The bottom plate of a small four-wheel robot car carries its drives, two circuit boards and the posts of an upper deck. Datum: on its top face, midway between the middle posts, x left, y rear, in mm.

- Wheels 66 across fill x 51 to 77 on each side; axles at y ±41, 12 above the datum.
- Four motor blocks at (±24.6, ±61): two M3 screws 9 apart in y; two lugs, 5 in x by 3 in y, 22 apart. Toe within 1 degree.
- M3 points: driver board (±18.5, ±18.5); posts (±53.5, -85), (±57, 0), (±56.5, 81); line board below at (±20.5, -110), with corners at (±24.5, -114).
- Screws are M3 x 10, but M3 x 14 for the driver board. The line board's spacer, board and nut use 5.2 of its screws' 10.
- A plug of 14.8 x 5.7 passes at (0, -57).
- The upper deck shares the outline, under a box reaching (±46, 98.5).
- Wheel load up to 4 N.
- 30,000 a year; moulds stop at 120 mm.

The plate must be longer than any mould allowed, and every feature can go straight through, so it is laser-cut from acrylic sheet. The line board's M3 x 10 screws set the thickness: 10 - 5.2 leaves 4.8 mm, so the sheet is 4 mm.

The waist is 95 mm wide, 3.5 mm clear of each wheel. Ears 132 mm across carry the end posts, and an 8 mm tab between the wheels carries the middle ones with 6 mm to each tyre. The rounded nose reaches y -119 and covers the line board's corners. The tail reaches 114, so the box above stays on its deck.

The lug slots are 5.2 x 3.5 mm. Their 0.2 mm of play over 22 mm allows about 0.5 degrees of toe.

A 4 N wheel load acts 39.4 mm outside the middle of its block: 158 N mm. If only the 25 mm strip under the block resists, less its holes and slots, the stress is about 5 MPa, low for acrylic.

The 19 mm front opening passes the plug. A second one lies at y 54.5.

The part in build123d (millimetres):

```python
"""Lower deck. z = 0 is its underside; the datum on its top face lies at z = 4."""

import math
from build123d import *

M3_CLEAR = 3.4
SIDES = (1, -1)
WHEEL_R = 33
AXLE_Y = 41
MOTOR_X = 36.5  # middle of the gear motor: the heads of its bolts clear the wheel by 2
GEARBOX_T = 18.8
BOLT_X = 20
BLOCK_W = 25
BLOCK_T = 5
BLOCK_H = 24
BLOCK_SCREWS = 9
LUG_W = 3
LUG_SLOT = (5.2, 3.5)
LUG_PITCH = BLOCK_W - LUG_W
BLOCK_X = MOTOR_X - GEARBOX_T / 2 - BLOCK_T / 2
DECK_T = 4
NOSE, TAIL, EAR_X, WAIST_X, RECESS_Y, EAR_TIP, TAB_W = 119, 114, 66, 47.5, 77, 3.5, 8
POSTS = [(side * x, y) for x, y in ((53.5, -85), (57, 0), (56.5, 81)) for side in SIDES]
OPENING_D, OPENING_FRONT, OPENING_REAR = 19, -57, 54.5
LOWER_TOP = WHEEL_R - BLOCK_H / 2
LOWER_Z = LOWER_TOP - DECK_T
LINE_SPACER_H = 1.8
DRIVER_HOLES = 37
DRIVER_SCREWS = [(i * DRIVER_HOLES / 2, j * DRIVER_HOLES / 2) for i in SIDES for j in SIDES]
LINE_Y, LINE_SCREW_X = -110, 20.5
LINE_AT = Location((0, LINE_Y, LOWER_Z - LINE_SPACER_H), (0, 180, 0))


def row(count, pitch):
    return [(k - (count - 1) / 2) * pitch for k in range(count)]


def on_deck(board_at, holes):
    return [tuple((board_at * Pos(*hole)).position)[:2] for hole in holes]


BLOCK_PLACES = [(sx * BLOCK_X, sy * (AXLE_Y + BOLT_X)) for sy in (-1, 1) for sx in SIDES]
BLOCK_SCREW_PLACES = [(x, y + along) for x, y in BLOCK_PLACES for along in row(2, BLOCK_SCREWS)]
LINE_SCREWS = [(side * LINE_SCREW_X, 0) for side in SIDES]


def deck_outline():
    """The outline that both decks share, with the post holes and the two cable openings."""
    with BuildSketch() as outline:
        for way, reach in ((-1, NOSE), (1, TAIL)):
            edge, tip = way * RECESS_Y, way * (RECESS_Y + EAR_TIP)
            with BuildLine():
                Polyline((-EAR_X, tip), (-EAR_X, edge), (EAR_X, edge), (EAR_X, tip))
                ThreePointArc((EAR_X, tip), (0, way * reach), (-EAR_X, tip))
            make_face()
        Rectangle(2 * WAIST_X, 2 * RECESS_Y + 1)
        SlotOverall(2 * EAR_X, TAB_W)
        fillet([v for v in outline.vertices() if math.isclose(abs(v.X), WAIST_X) and abs(v.Y) < RECESS_Y + 0.1], 2)
        fillet([v for v in outline.vertices() if math.isclose(abs(v.X), EAR_X) and abs(v.Y) > TAB_W], 1)
        with Locations(*POSTS):
            Circle(M3_CLEAR / 2, mode=Mode.SUBTRACT)
        with Locations((0, OPENING_FRONT), (0, OPENING_REAR)):
            Circle(OPENING_D / 2, mode=Mode.SUBTRACT)
    return outline.sketch


with BuildPart() as deck:
    extrude(deck_outline(), DECK_T, dir=(0, 0, 1))
    with Locations(*BLOCK_SCREW_PLACES, *DRIVER_SCREWS, *on_deck(LINE_AT, LINE_SCREWS)):
        Hole(M3_CLEAR / 2)
    with BuildSketch():
        with Locations(*BLOCK_PLACES), GridLocations(0, LUG_PITCH, 1, 2):
            RectangleRounded(*LUG_SLOT, 0.3)
    extrude(amount=DECK_T, mode=Mode.SUBTRACT)

result = deck.part
```
